Both halves of a sheet-metal cabinet, body and door, end in bare 2 mm edges that would cut into a foam seal. Each half needs a flat seat for the seal, set inside its edge. The space inside is 596 × 796 mm. The seal is 5 mm thick foam, squeezed by 30%. A mounting plate of 500 × 730 mm, with its switchgear, must still go in through the opening. Two closing screws pass 265 mm from the cabinet's middle and must not pierce the seal. The same part should serve both halves: 80 a year for 40 cabinets.

The seat is a closed frame, 596 × 796 mm outside, that fills the opening and is welded to the walls. It also squares up the folded sheet and stiffens its free edges.

Its bars are 20 mm wide. That gives the foam a broad seat, and leaves an opening of 556 × 756 mm: the 730 mm mounting plate passes with 13 mm above and below. The inner edge lies 278 mm from the middle, so the closing screws at 265 mm pass inside the seal.

Squeezed foam pushes back all round, so the frame is 3 mm thick, more than the cabinet's own sheet. The inner corners have a 5 mm radius.

Cutting each frame in one piece from DC01 sheet wastes the middle, but four strips would need four welds ground flat just where the seal lies. Without holes or bends the frame has no right or wrong side, and one part fits both body and door.

CAD program (build123d, mm):

```python
"""Door frame."""

from build123d import *

CABINET_W = 600
CABINET_H = 800
CABINET_T = 2
DOOR_FRAME_W, DOOR_FRAME_T = 20, 3  # body and door each carry a frame, with the gasket between them
CUT = Mode.SUBTRACT


def door_ring(t):
    w, h = CABINET_W - 2 * CABINET_T, CABINET_H - 2 * CABINET_T
    with BuildSketch() as outline:
        Rectangle(w, h)
        RectangleRounded(w - 2 * DOOR_FRAME_W, h - 2 * DOOR_FRAME_W, 5, mode=CUT)
    extrude(outline.sketch, t)


with BuildPart() as part:
    door_ring(DOOR_FRAME_T)

result = part.part
```
